Between a servo motor and a belt housing goes an adapter that can be shifted to tension the belt. Datum: the motor's axis and the housing's seat.

- Housing seat: eight-sided, 106 mm across, centred 9 mm below the axis, with an O-ring near its edge. Its opening is 60 mm wide and 62 mm high, in a 4 mm wall.
- Four M6 screws come through the housing at (±39, ±26.5) and reach 10.4 mm past the seat.
- An eccentric pin, 5.92 mm thick and 3.5 mm long, stands 50 mm below the axis. It swings 1 mm to each side and must lift or lower the plate.
- Motor: 88 mm square flange, 11 mm from the seat; spigot 79.96 × 3 mm; four M6 on a 100 mm circle at 45°, reaching 9 mm in. A film of flange sealant seals this joint and its screws.
- The shaft and its retaining ring need a 30 mm passage.
- Loads: a motor of up to 6 kg overhanging 167 mm, 12 N m, and a belt that transmits 443 N.
- 3,000 a year, in coolant splash.

The plate must change from a 106 mm octagon to an 88 mm flange whose centre is 9 mm higher. Die casting in A380 gives this skewed, faceted shape directly, and only the mating faces, the fits and the slot are milled.

A 59.92 mm spigot, 3 mm long, fits the housing's opening sideways and can move in it up and down. On the other face a recess 7 mm deep, milled to 80 mm over its first 3.5 mm, centres the motor. Between them the web is 4 mm thick with a 52 mm passage for the shaft.

The eccentric pin works in a cross slot 6 mm wide and 10 mm long. The pin's sideways swing runs free in it, and only its rise moves the plate.

All eight M6 threads have the plate's 11 mm to run in, so both sets of screws get their full reach. Pockets cored into the seat side thin the heavy places between the threads.

CAD program (CadQuery, mm):

```python
"""Motor plate."""

from math import cos, radians, sin, tan

import cadquery as cq


def polar(radius, angle):
    return radius * cos(radians(angle)), radius * sin(radians(angle))


def circle_of(diameter, count, start=0):
    return [polar(diameter / 2, start + 360 * k / count) for k in range(count)]


def both_sides(*points):
    return [(side * x, y) for x, y in points for side in (1, -1)]


CENTRES = 110  # from the belt's other shaft up to the motor's axis; HEAD_Y and ECCENTRIC_Y also count from that shaft
EDGE = 0.5
SLIP = 0.04
CORE_DRAFT = 2
SAVER_DRAFT = 3
STOCK = 0.5
CAST_R = 0.8
PILOT_D = 80
BOLT_CIRCLE = 100  # the motor's screws
CORNERS = circle_of(BOLT_CIRCLE, 4, 45)
WIDTH = 88
HEAD_Y = 101
HEAD_HALF = 53
HEAD_CLIP = 15.5
ADJUST = 1  # belt tensioning, each way
ECCENTRIC_Y = 60
ECCENTRIC_PIN = (6, 3.5)
MOTOR_PLATE_T, MOTOR_PLATE_LAND = 11, 2
SPIGOT_D, SPIGOT_L, SPIGOT_BORE, MOTOR_PLATE_WEB = 60, 3, 52, 4
PLATE_SCREWS = both_sides((39, 26.5), (39, -26.5))
PLATE_SAVERS = ((46, 0, 46, 6, 90), (46, -36, 12, 6, 90), (18.5, -42.4, 25, 8, 22), (32, -46.5, 16, 7, 25), (25.5, 37.2, 8, 5, 0))  # cored, both sides: x, y, length, width, angle
MOTOR_FLANGE_CLIP = 7
MOTOR_PILOT_L = 3


def octagon(half, clip, z, y=0):
    flat = half - clip
    corners = [(half, -flat), (half, flat), (flat, half), (-flat, half), (-half, flat), (-half, -flat), (-flat, -half), (flat, -half)]
    return cq.Wire.makePolygon([cq.Vector(px, y + py, z) for px, py in corners], close=True)


def turned(*points):
    """A solid turned about the z axis from (radius, z) points."""
    return cq.Workplane("XZ").polyline(points).close().revolve(360, (0, 0, 0), (0, 1, 0))


slope = tan(radians(CORE_DRAFT))
top = MOTOR_PLATE_T + STOCK
land_half = HEAD_HALF - (STOCK + MOTOR_PLATE_LAND) * slope

# the cast body, faced on both sides
body = cq.Solid.makeLoft(
    [
        octagon(HEAD_HALF, HEAD_CLIP, -STOCK, HEAD_Y - CENTRES),
        octagon(land_half, HEAD_CLIP, MOTOR_PLATE_LAND, HEAD_Y - CENTRES),
        octagon(WIDTH / 2 - STOCK, MOTOR_FLANGE_CLIP, top),
    ],
    True,
)
plate = cq.Workplane(obj=body).intersect(
    cq.Workplane("XY").rect(4 * HEAD_HALF, 4 * HEAD_HALF).extrude(MOTOR_PLATE_T)
)

# spigot
spigot = (
    cq.Workplane("XY", origin=(0, 0, -SPIGOT_L))
    .circle(SPIGOT_D / 2 - SLIP)
    .extrude(SPIGOT_L)
    .faces("<Z")
    .edges()
    .chamfer(EDGE)
)
plate = plate.union(spigot)

# the motor's pilot: a cored recess with a machined, chamfered mouth
core_r = PILOT_D / 2 - STOCK
pilot_z = MOTOR_PLATE_T - MOTOR_PILOT_L - EDGE
pilot = (
    turned(
        (0, MOTOR_PLATE_WEB),
        (core_r - (top - MOTOR_PLATE_WEB) * slope, MOTOR_PLATE_WEB),
        (core_r - (top - pilot_z) * slope, pilot_z),
        (PILOT_D / 2, pilot_z),
        (PILOT_D / 2, MOTOR_PLATE_T - EDGE),
        (PILOT_D / 2 + EDGE, MOTOR_PLATE_T),
        (0, MOTOR_PLATE_T),
    )
    .faces("<Z")
    .edges()
    .fillet(CAST_R)
)
plate = plate.cut(pilot)

# cored bore through the spigot
plate = plate.cut(
    turned(
        (0, -SPIGOT_L),
        (SPIGOT_BORE / 2 - (MOTOR_PLATE_WEB + SPIGOT_L) * slope, -SPIGOT_L),
        (SPIGOT_BORE / 2, MOTOR_PLATE_WEB),
        (0, MOTOR_PLATE_WEB),
    )
)

for x, y, length, width, turn in PLATE_SAVERS:
    saver = (
        cq.Workplane("XY", origin=(x, y, -STOCK))
        .slot2D(length, width, turn)
        .extrude(MOTOR_PLATE_WEB + STOCK, taper=2 * SAVER_DRAFT)
        .faces(">Z")
        .edges()
        .fillet(CAST_R)
    )
    plate = plate.cut(saver).cut(saver.mirror("YZ"))

# screw holes
plate = plate.cut(
    cq.Workplane("XY").pushPoints(CORNERS + PLATE_SCREWS).circle(6 / 2).extrude(MOTOR_PLATE_T)
)

# slot for the eccentric's pin
plate = plate.cut(
    cq.Workplane("XY", origin=(0, ECCENTRIC_Y - CENTRES, 0))
    .slot2D(ECCENTRIC_PIN[0] + 4 * ADJUST, ECCENTRIC_PIN[0])
    .extrude(ECCENTRIC_PIN[1] + EDGE)
)

result = plate
```
